A service robot for bank halls has a round base. At its foot it needs a soft ring that meets shoes and furniture first. Heights are from the floor, radii from the base's axis.

- Backing: a steel hoop of outside radius 303, from z 30 to 66. Within 36° of straight back its top is at z 54.
- Under the hoop: a steel flange of radius 307, z 27 to 30. Its edge must not face a shin.
- Hoop and ring float 8 mm sideways in any direction before they land on stops. The ring must still stand ahead of the base shell, radius 309, at the end of that stroke.
- At the back a panel hangs down to z 58, where its radius is 310, over 156 mm each side of the middle. Over the next 16 mm its edge rises to z 78, where the shell's edge stays all round.
- Touches start at 20 N; against a wall the drives push with up to 320 N.
- Outside radius at most 340. 500 a year.

The ring has to be soft outside and needs no strength of its own, since the steel hoop takes the 320 N. I pour it in integral-skin polyurethane foam, which comes from the mould with a closed, wipeable skin. It is bonded to the hoop, so no screw head lies under the soft face.

The section is part of a 43 mm circle with its nose at radius 321. That is 12 mm beyond the shell, so 4 mm is left after the 8 mm stroke. At the back the panel's foot stands 1 mm further out, so 3 mm is left there. At the nose the foam is 18 mm thick. A lower lip passes outside the flange and covers its edge. The mould parts at the widest line, z 46.5, so both halves draw freely.

At the back the top is cut down to z 55, 3 mm under the hanging panel. The cut runs 164 mm to each side, which is the panel's 156 plus the stroke, and then ramps up. Two small lands stand 2 mm higher there, still 1 mm clear.

CAD program (FreeCAD, mm):

```python
"""Bumper."""

import math

import FreeCAD as App
import Part
from FreeCAD import Vector

BUMPER_R, BUMPER_LOW, BUMPER_TOP, BUMPER_LAND = 321, 25, 68, (61, 81)
BASE_LOW = 78
APRON_LOW, APRON_HALF, APRON_RAMP = 58, 156, 16
CARRIER_Z = 27
CARRIER_T = 3
CARRIER_OUT = 307
HOOP_R = 301
BUMP_STROKE = 8
SHEET = 2

middle, half = (BUMPER_LOW + BUMPER_TOP) / 2, (BUMPER_TOP - BUMPER_LOW) / 2
seat, bore, wide = CARRIER_Z + CARRIER_T, HOOP_R + SHEET + 0.05, APRON_HALF + BUMP_STROKE
sill, (near, far) = APRON_LOW - 3, BUMPER_LAND
edge = [(near, sill), (near + 2, sill + 2), (far - 2, sill + 2), (far, sill), (wide, sill), (wide + APRON_RAMP, BASE_LOW - 3)]
notch = [(-x, z) for x, z in edge[::-1]] + edge

# The round nose, cut off at the bore and at the carrier's rim
centre, rim = BUMPER_R - half, CARRIER_OUT + 0.2
bottom = Vector(rim, 0, middle - math.sqrt(half**2 - (rim - centre)**2))
top = Vector(bore, 0, middle + math.sqrt(half**2 - (bore - centre)**2))
nose = Part.Arc(bottom, Vector(BUMPER_R, 0, middle), top).toShape()
back = Part.makePolygon([top, Vector(bore, 0, seat), Vector(rim, 0, seat), bottom])
profile = Part.Face(Part.Wire([nose] + back.Edges))
bumper = profile.revolve(Vector(0, 0, 0), Vector(0, 0, 1), 360)

points = [Vector(x, 340, z) for x, z in notch]
opening = Part.Face(Part.makePolygon(points + points[:1])).extrude(Vector(0, -300, 0))

result = bumper.cut(opening)
Part.show(result)
```
